- Cover on the outside of a toy robot's left thigh. It hides two screws and the hole through which a driver reaches a third, and a repairer must be able to take it off and put it back without harm.
- Datum: the hip's axis, seen from the side.
- The screws' wells lie 10.5 mm behind and 0.5 mm below it, and 35 mm straight below it.
- The driver's hole, 5.2 mm wide, lies 11 mm behind and 9.2 mm below it.
- The thigh's curved skin is given. It has two 3 mm holes with flats: 8 mm ahead and 7.5 mm down, and 6 mm behind and 25 mm down.
- It also has two slots, 6.2 mm wide, 18 mm down. Each has an inner wall on the side away from the pad's middle, 20.5 mm ahead and 16 mm behind. These walls end about 10 mm under the skin.
- Children will pick at its edges. No glue, and nothing that breaks off.
- 100,000 a year.

A cover that must come off again wants a snap, and ABS bends far enough for one. The pad is 2.5 mm thick and follows the thigh's skin at a gap of 0.15 mm, too narrow for a fingernail, though its edge stands 2.65 mm proud. It reaches past both screw wells and the driver's hole.

Two shouldered pegs fit the round holes and take the sideways knocks, so the hooks only have to hold the pad down. Each hook is an arm, 5 mm wide, that reaches through its slot. A barb catches 0.7 mm under the end of the inner wall.

The arm is about 10 mm long and 1.4 mm thick. Going on, it bends by 0.7 mm, a strain of 1.5 × 1.4 × 0.7 / 10² = 1.5%. The barb leads in at 30° and lets go at 45°.

A catching face at 60° would hold harder, but it locks once friction reaches 1 / tan 60° = 0.58, and ABS on ABS has about 0.6, so a hook might break before the pad came off. At 45° the face locks only at 1 / tan 45° = 1, and costs 0.35 mm more length at the arm's tip. With ABS at 2200 MPa, an arm takes 5 × 1.4² × 2200 × 0.015 / (6 × 10) = 5.4 N to bend, and each hook 5.4 × (0.6 + 1) / (1 − 0.6) = 22 N to pull off. The pull that this takes is still to be tested.

Four shallow ribs are raised on the face. The mould parts along the pad's inner face, and steps down the outer face of each arm. The arms stand just past the pad's rim, so the barbs need no slides.

The model, in CadQuery:

```python
"""Left thigh pad, in its place on the robot: x to the robot's left, y to its back, z up from the floor. The hip's axis lies at y = -3, z = 142."""

import math
import cadquery as cq

DRAFT = 1
PIN_DRAFT = 0.7
PEG = 3
GLUE = 0.06

PAD = ((-21.8, 143, 14), (-13.5, 152.3, 7), (6, 152.3, 7), (13, 143, 14), (12.5, 101.5, 4), (-19.5, 101.5, 4), (-24, 124, 60))  # outline (y, z, radius)
PAD_PEGS, PAD_THICK = ((-11, 134.5), (3, 117)), 2.5
PAD_HOOKS, PAD_HOOK_Z, PAD_HOOK_WIDE, PAD_CATCH_X, PAD_BARB = (-23.4, 12.9), 124, 5, 35, 0.7  # the pad snaps on, and is prised off to reach the screws

# The thigh as rows (z, x0, x1, y0, y1, fullness in front, fullness behind); fullness 2 is an ellipse, 5 nearly square.
THIGH = (
    (79, 23.2, 45.6, -21, 10, 4.5, 4.5), (86, 22.8, 46, -21.2, 11, 4.5, 4.5), (94, 22.6, 46.2, -21.3, 11.3, 4.5, 4.5), (97, 20.5, 47, -22, 12.5, 4, 4),
    (100, 16.8, 48.5, -23.5, 15, 3.4, 3.4), (106, 13.5, 49.3, -25, 17.5, 3, 3), (112, 11.8, 49.7, -26.5, 19, 2.8, 2.8),
    (120, 14, 49, -28, 19.5, 3, 3), (127, 15.3, 47.7, -28.5, 19.5, 3.4, 3.4), (138, 15.3, 45.1, -27.5, 18.5, 3.6, 3.6),
    (146, 16, 42.3, -24, 16, 3.3, 3.3), (151, 19.8, 39.2, -19.5, 12.5, 2.8, 2.8), (154.5, 24.8, 35.7, -12.5, 6.5, 2.4, 2.4),
    (155.8, 28.3, 33.5, -6, 0, 2.2, 2.2))
THIGH_MID = 31  # where its halves part, along x
THIGH_DRAFT = 1.5


def stride(a, b):
    """How far apart two rows lie along the surface."""
    return math.hypot(b[0] - a[0], max(abs(v - u) for u, v in zip(a[1:5], b[1:5])))


def running(steps):
    """The way covered before each step, and after the last."""
    run = [0]
    for step in steps:
        run.append(run[-1] + step)
    return run


def faired(rows):
    """Many rows on curves that pass through the given ones and never overshoot them."""
    steps = [stride(a, b) for a, b in zip(rows, rows[1:])]
    rates = [[(v - u) / h for u, v in zip(a, b)] for a, b, h in zip(rows, rows[1:], steps)]
    slopes = [rates[0], *([2 * p * q / (p + q) if p * q > 0 else 0 for p, q in zip(a, b)] for a, b in zip(rates, rates[1:])), rates[-1]]
    fine = []
    for k, h in enumerate(steps):
        count = math.ceil(h / 0.2)
        for t in (i / count for i in range(count)):
            fine.append([(1 + 2 * t) * (1 - t) ** 2 * a + t * (1 - t) ** 2 * h * p + t * t * (3 - 2 * t) * b + t * t * (t - 1) * h * q
                         for a, b, p, q in zip(rows[k], rows[k + 1], slopes[k], slopes[k + 1])])
    return [*fine, list(rows[-1])]


THIGH_FINE = faired(THIGH)
THIGH_HEIGHTS = [row[0] for row in THIGH_FINE]


def between(rows, keys, key):
    """The row at which the rising keys reach key."""
    k = min(max(sum(known <= key for known in keys) - 1, 0), len(rows) - 2)
    t = (key - keys[k]) / (keys[k + 1] - keys[k])
    return [a + (b - a) * t for a, b in zip(rows[k], rows[k + 1])]


def row_at(z, inset=0.0):
    """The thigh's row at z, moved in by inset square to its surface (out, if negative)."""
    fine, heights = THIGH_FINE, THIGH_HEIGHTS
    row = between(fine, heights, z)
    if inset:
        turns = [math.pi * k / 48 for k in range(49)]
        near = [(between(fine, heights, min(max(z + inset * math.cos(t), heights[0]), heights[-1])), inset * math.sin(t)) for t in turns]
        for i, way in ((1, 1), (2, -1), (3, 1), (4, -1)):
            row[i] = (max if way * inset > 0 else min)(r[i] + way * step for r, step in near)
    return row


def stations(inset):
    """Rows at even steps along the surface: a loft through uneven ones bulges."""
    low, high = THIGH[0][0] + inset, THIGH[-1][0] - inset
    fine = [row_at(low + (high - low) * (1 - math.cos(math.pi * k / 120)) / 2, inset) for k in range(121)]
    run = running(stride(a, b) for a, b in zip(fine, fine[1:]))
    count = min(max(round(run[-1] / 4), 12), 26)
    return [between(fine, run, run[-1] * k / count) for k in range(count + 1)]


def arch(row, base, lean, tilt):
    """The left half of a row as a spline standing on base; its feet lean in by lean, and its plane tilts by tilt, for draft."""
    z, _, top, a, b, full_a, full_b = row
    crown, high = (a + b) / 2, top - base
    lean = min(lean * high, 0.25 * (b - a))
    fine = []
    for k in range(241):
        t, (foot, power, way) = math.pi * k / 240, (a, full_a, -1) if k < 120 else (b, full_b, 1)
        rise = math.sin(t) ** (2 / power) if 0 < k < 240 else 0
        y = crown + (foot - crown - way * lean * rise) * abs(math.cos(t)) ** (2 / power)
        fine.append((base + high * rise, y, z + tilt * high * rise))
    run = running(math.dist(p, q) for p, q in zip(fine, fine[1:]))
    points = [cq.Vector(*between(fine, run, run[-1] * k / 14)) for k in range(15)]
    ways = [cq.Vector(way * high, lean, way * tilt * high).normalized() * (run[-1] / 14) for way in (1, -1)]
    return cq.Edge.makeSpline(points, tangents=ways, parameters=list(range(15)), scale=False)


def body(inset=0.0, past=0.0):
    """The drafted left half of the thigh, inset as given, which reaches past the parting by past."""
    rows, wires = stations(inset), []
    slope = math.tan(math.radians(THIGH_DRAFT))
    for k, row in enumerate(rows):
        before, after = rows[max(k - 1, 0)], rows[min(k + 1, len(rows) - 1)]
        steep = min(math.hypot(1, max(abs(after[i] - before[i]) for i in (3, 4)) / (after[0] - before[0])), 3)
        tilt = slope * 0.6 * (1 - 2 * (row[0] - rows[0][0]) / (rows[-1][0] - rows[0][0]))
        edge = arch(row, THIGH_MID - past, slope * steep, tilt)
        wires.append(cq.Wire.assembleEdges([edge, cq.Edge.makeLine(edge.endPoint(), edge.startPoint())]))
    return cq.Solid.makeLoft(wires)


def surface(at, inset=0.0):
    """The x at which the left half's surface lies over the point at = (y, z)."""
    _, _, top, a, b, full_a, full_b = row_at(at[1], inset)
    crown = (a + b) / 2
    foot, power = (a, full_a) if at[0] < crown else (b, full_b)
    return THIGH_MID + (top - THIGH_MID) * max(1 - abs((at[0] - crown) / (foot - crown)) ** power, 0) ** (1 / power)


def outline(corners, x):
    """A wire at x through corners (y, z, radius)."""
    points = [cq.Vector(u, v, 0) for u, v, _ in corners]
    path = cq.Workplane("YZ", origin=(x, 0, 0))
    for i, (p, corner) in enumerate(zip(points, corners)):
        radius = corner[2]
        back = (points[i - 1] - p).normalized()
        on = (points[(i + 1) % len(points)] - p).normalized()
        half = back.getAngle(on) / 2
        start = p + back * (radius / math.tan(half))
        middle = p + (back + on).normalized() * (radius / math.sin(half) - radius)
        end = p + on * (radius / math.tan(half))
        path = path.lineTo(start.x, start.y) if i else path.moveTo(start.x, start.y)
        path = path.threePointArc((middle.x, middle.y), (end.x, end.y))
    return path.close().val()


def widened(corners, by):
    """The corners of an outline whose sides have all moved out."""
    points = [cq.Vector(u, v, 0) for u, v, _ in corners]
    sides = list(zip(points, (*points[1:], points[0])))
    turn = math.copysign(1, sum(a.cross(b).z for a, b in sides))
    out = [cq.Vector(b.y - a.y, a.x - b.x, 0).normalized() * turn for a, b in sides]
    moved = [p + (m + n) * (by / (1 + m.dot(n))) for p, m, n in zip(points, (out[-1], *out), out)]
    return [(p.x, p.y, corner[2]) for p, corner in zip(moved, corners)]


def slab(corners, a, b, draft):
    """An outline drawn at x = a, carried to b, and narrowing on the way by the draft."""
    by = abs(b - a) * math.tan(math.radians(draft))
    narrow = [(u, v, radius - by) for u, v, radius in widened(corners, -by)]
    return cq.Solid.makeLoft([outline(corners, a), outline(narrow, b)], True)


def relief(skin, corners, height):
    """A panel that stands proud of the skin, with drafted edges."""
    center = cq.Face.makeFromWires(outline(corners, 0)).Center()
    top = surface((center.y, center.z))
    edges = [outline(widened(corners, (top - x) * math.tan(math.radians(DRAFT))), x) for x in (THIGH_MID + height + 1, top + 14)]
    raised = cq.Workplane(obj=skin).translate((height, 0, 0))
    return raised.intersect(cq.Workplane(obj=cq.Solid.makeLoft(edges, True))).val()


def peg_face(at):
    """The flat on which the shoulder of a peg seats."""
    return round(surface(at) - 0.9, 1)


def peg(at):
    """A peg with a shoulder, at the given place on the thigh."""
    profile = [(0, 2.2), (2.25, 2.2), (2.15, 0), ((PEG - GLUE) / 2, 0), ((PEG - GLUE) / 2, -2.8), (PEG / 2 - 0.3, -3.2), (0, -3.2)]
    return (
        cq.Workplane("XY", origin=(peg_face(at), *at))
        .polyline([(t, r) for r, t in profile])
        .close()
        .revolve(360, (0, 0), (1, 0))
        .val()
    )


def pad_ribs():
    return [[(-16, z + 2, 1), (-4, z, 6), (9, z + 2, 1), (9, z + 7.5, 1), (-4, z + 5.5, 6), (-16, z + 7.5, 1)] for z in (105, 116.5, 128, 139)]


def pad_hook(y):
    """An arm at the pad's rim with a barb that faces out: 30 degrees to go on, 45 to come off, as ABS on ABS would lock at 60."""
    way, root = math.copysign(1, y), surface((y, PAD_HOOK_Z), -PAD_THICK) - 0.5
    barb = PAD_BARB + 0.15
    profile = [(-0.2, root), (0, PAD_CATCH_X), (barb, PAD_CATCH_X - barb), (barb + 0.02, PAD_CATCH_X - 1.25), (-0.15, PAD_CATCH_X - 3.05), (-1.1, PAD_CATCH_X - 3.05), (-1.65, root)]
    arm = (
        cq.Workplane("XY", origin=(0, 0, PAD_HOOK_Z - 4))
        .polyline([(x, y + way * out) for out, x in profile])
        .close()
        .extrude(8)
    )
    sides = (
        cq.Workplane(cq.Plane(origin=(root + 0.1, y - way * 0.5, PAD_HOOK_Z), xDir=(0, 1, 0), normal=(-1, 0, 0)))
        .rect(5, PAD_HOOK_WIDE)
        .extrude(root + 0.1 - (PAD_CATCH_X - 3.35), taper=PIN_DRAFT)
    )
    return arm.intersect(sides).val()


def make_left_thigh_pad():
    skin = body(-PAD_THICK - 0.15)
    ribs = [relief(skin, rib, 1.1) for rib in pad_ribs()]
    fittings = [*map(peg, PAD_PEGS), *map(pad_hook, PAD_HOOKS)]
    return (
        cq.Workplane(obj=skin)
        .union(cq.Workplane().newObject(ribs))
        .intersect(cq.Workplane(obj=slab(PAD, THIGH_MID + 1, THIGH_MID + 25, DRAFT)))
        .cut(cq.Workplane(obj=body(-0.15, 0.5)))
        .union(cq.Workplane().newObject(fittings))
    )


result = make_left_thigh_pad()
```
